One side of a robot's wrist swings on a fixed hollow journal, through which a fast shaft drives the tool flange. Design that journal. Distances are in mm from the wrist's middle, outwards.

- The fork cheek that holds it has a 40 bore from 39, then a 60 recess from 45 to 50, with six M3 on a 50 circle.
- Wrist bearing, 30 × 42 × 7, from 24.5 to 31.5. It must slide on, and a 0.5 shim behind it takes up end play.
- Wrist seal, 35 × 45 × 4, from 32 to 36.
- The wrist's side face is at 36. Inwards of 23.5 its bore is only 28, and must turn clear of the journal's end.
- Inside: an 8 mm shaft at up to 5,200 rpm in two 8 × 16 × 5 bearings, at 21 to 26 and 44 to 49, with an 8 × 14 × 4 seal from 39.5. Its belt pulley starts at 49.
- The wrist presses on the journal with up to 0.8 kN, either way, and swings at 410°/s.
- Quantity: 1,500 a year.

The outside is a bearing journal and a seal's running track, which would wear quickly in aluminium. I turn it from C45 steel.

The diameters grow outwards, so that everything slides on from the wrist's side: 26 mm at the end, 1 mm clear all round in the wrist's 28 mm bore, 30 mm for the bearing, 35 mm for the seal, 40 mm in the cheek, and a 58 mm flange in its recess. The journal is 0.015 mm under size, so no fitting force goes through the balls. The step at 32 mm backs the shim.

The flange is 4 mm thick and ends at 49 mm, level with the outer shaft bearing, where the pulley begins.

Inside, a 16 mm seat at each end takes a shaft bearing, with a 14 mm seal seat behind the outer one. Between them the bore is 12.5 mm. Strength isn't critical: 0.8 kN acts 11 mm from the cheek, and 8,800 N mm over about 2,500 mm³ is under 4 MPa.

The model, in CadQuery:

```python
"""Cross sleeve."""

import cadquery as cq

CLEAR = {3: 3.4, 4: 4.5, 5: 5.5, 6: 6.6, 8: 9, 10: 11, 12: 13.5, 16: 18}  # ISO 273 medium, but for M16, where that has 17.5

FIT = 0.04
LIGHT_PRESS = 0.01
SLIDE = 0.015
TWIST_PULLEY_AT = 49
SLEEVE_PCD = 50  # the screws' heads stand 6 clear of the belt's strands
SLEEVE_SEAT = 45
WRIST_HALF = 36
BEND_BEARING = (50, 65, 7)
SLEEVE_BEARING = (30, 42, 7)
SHAFT_BEARING = (8, 16, 5)
SLEEVE_SEAL = (35, 45, 4)
CROSS_SHAFT_SEAL = (8, 14, 4)
WRIST_BEARING_AT = 24.5
SHIELD_AT = WRIST_HALF + 0.8
CROSS_SHAFT_SEAL_AT = 39.5
WRIST_BEARING_END = WRIST_BEARING_AT + BEND_BEARING[2]
BEARING_SHIM = 0.5
SHAFT_SEAT = SHAFT_BEARING[1] - LIGHT_PRESS

# (diameter, upper end) of each step
START = 21
OUTSIDE = [
    (26, WRIST_BEARING_AT),
    (SLEEVE_BEARING[0] - SLIDE, WRIST_BEARING_END + BEARING_SHIM),
    (SLEEVE_SEAL[0], SHIELD_AT),
    (40 - FIT, SLEEVE_SEAT),
    (58, TWIST_PULLEY_AT),
]
INSIDE = [
    (SHAFT_SEAT, 26),
    (12.5, CROSS_SHAFT_SEAL_AT),
    (CROSS_SHAFT_SEAL[1], 44),
    (SHAFT_SEAT, TWIST_PULLEY_AT),
]
EDGE = 0.3


def contour(start, steps, edge, outward):
    """(r, z) along one side of a turned piece, with a chamfer on each corner that stands out."""
    points, low = [], start
    for k, (d, high) in enumerate(steps):
        r, eased = d / 2, d / 2 - outward * edge
        proud = [not 0 <= n < len(steps) or (d - steps[n][0]) * outward > 2 * edge for n in (k - 1, k + 1)]
        points += [(eased, low), (r, low + edge)] if proud[0] else [(r, low)]
        points += [(r, high - edge), (eased, high)] if proud[1] else [(r, high)]
        low = high
    return points


profile = contour(START, OUTSIDE, EDGE, 1) + contour(START, INSIDE, EDGE, -1)[::-1]

result = (
    cq.Workplane("XZ")
    .polyline(profile)
    .close()
    .revolve(360, (0, 0), (0, 1))
    .faces(">Z")
    .workplane(origin=(0, 0, TWIST_PULLEY_AT))
    .polarArray(SLEEVE_PCD / 2, 0, 360, 6)
    .hole(CLEAR[3], TWIST_PULLEY_AT - SLEEVE_SEAT)
)
```
